The outer side of our mower's drive wheel is an open dish with ribs, and grass packs into it. Close it with a cap that can also carry a brand's accent colour.

Heights are from the wheel's middle plane, outward.
- The wheel's rim ends at 19. Its inside radius is 95 mm.
- Five bosses, 7.4 mm across, end at 11. They stand on a radius of 62 mm, 72 degrees apart, with 2.8 mm pilot holes for 3.5 mm thread-forming screws.
- The axle's end and nut reach 13, within 8 mm of the centre.
- The wheel's ribs lie below -1.

Nothing may stand out beyond the rim, screw heads included, because the wheel brushes along walls and edging. The cap carries no drive torque. It sees sun, rain and knocks. Quantity: 40,000 a year, two per mower.

The cap is a cover in full sun, so it is moulded in ASA, which holds its colour outdoors.

Its face lies at 18.5, half a millimetre inside the rim, so edging rubs the wheel and not the cap. The radius is 93.5, which leaves a gap of about 1.5 mm to the rim. The wall is 2.4 mm, and its back at 16.1 clears the axle's end by 3.1.

A plain disc of 187 mm would be limp, so a 2 mm skirt runs down to 9 at the edge, and five dished recesses, 6 mm deep, stiffen the face between the screws. The back bulges behind each recess, so the wall stays nearly even.

Five bosses reach down to the wheel's bosses at 11. The screw heads sit in 7.6 mm wells on a 2.4 mm floor, well below the face. A shallow ring groove surrounds the centre.

CAD program (CadQuery, mm):

```python
"""Hub cap."""

import math
import cadquery as cq

THIN = 2.4
DRAFT = 1.0
FINE = 0.6
THIN_COVE = THIN / 2
CLEAR = 3.9
WHEEL_W = 38.0
SPOKES, CAP_SCREW_R, CAP_R, CAP_SEAT_Z = 5, 62.0, 93.5, 11.0  # the outer side of the wheel


def polar(radius, angle):
    return (radius * math.cos(math.radians(angle)), radius * math.sin(math.radians(angle)))


def turned(points):
    """Revolves a half section of (r, z) about z."""
    return cq.Workplane("XZ").polyline(points).close().revolve(360, (0, 0), (0, 1))


def dish(sketch, start, end, edge):
    """A window's extrusion that narrows from start down to end, where its edge is rounded."""
    return (
        cq.Workplane("XY", origin=(0, 0, start))
        .placeSketch(sketch)
        .extrude(end - start, taper=15)
        .faces("<Z").edges().fillet(edge)
    )


def around(solid):
    """The solid between each two spokes."""
    return [solid.rotate((0, 0, 0), (0, 0, 1), (k + 0.5) * 360 / SPOKES) for k in range(SPOKES)]


def cap_screws(z):
    return cq.Workplane("XY", origin=(0, 0, z)).polarArray(CAP_SCREW_R, 0, 360, SPOKES)


def make_hub_cap():
    face, back = WHEEL_W / 2 - 0.5, WHEEL_W / 2 - 0.5 - THIN

    # the window lies along x, symmetric about it
    corners = [polar(36, 0), polar(83, -20), polar(85, 0), polar(83, 20)]
    window = (
        cq.Sketch()
        .polygon(corners + corners[:1])
        .vertices("<X").fillet(5).reset()
        .vertices("<Y or >Y").fillet(6).reset()
        .vertices(">X").fillet(60).reset()
    )
    rim = window.wires().val()
    window.reset()
    grown = cq.Sketch().face(rim.offset2D(THIN)[0])

    cap = turned([
        (0, face), (CAP_R - 0.3, face), (CAP_R, CAP_SEAT_Z - 2),
        (CAP_R - 2, CAP_SEAT_Z - 2), (CAP_R - 2.4, back), (0, back),
    ])
    cap = cap.edges(cq.selectors.NearestToPointSelector((0, 0, back))).fillet(THIN_COVE)
    cap = cap.edges(">Z").fillet(2)

    for pad in around(dish(grown, back + 0.5, face - 6 - THIN, THIN)):
        cap = cap.union(pad)
    # the inside corners around the pads, without the large circle at the rim
    cap = (
        cap.edges()
        .filter(lambda e: abs(e.Center().z - back) < 0.01 and e.Length() < CAP_R)
        .fillet(THIN_COVE)
    )
    for pocket in around(dish(window, face, face - 6, THIN_COVE)):
        cap = cap.cut(pocket)

    cap = cap.union(cap_screws(CAP_SEAT_Z).circle(11.4 / 2).extrude(back + 1 - CAP_SEAT_Z, taper=-FINE))
    cap = cap.cut(cap_screws(face).circle(7.6 / 2).extrude(CAP_SEAT_Z + THIN - face, taper=DRAFT))
    cap = cap.cut(cap_screws(CAP_SEAT_Z).circle(CLEAR / 2).extrude(face - CAP_SEAT_Z))
    return cap.cut(turned([(23, face), (25, face), (24.7, face - 0.8), (23.3, face - 0.8)]))


result = make_hub_cap()
```
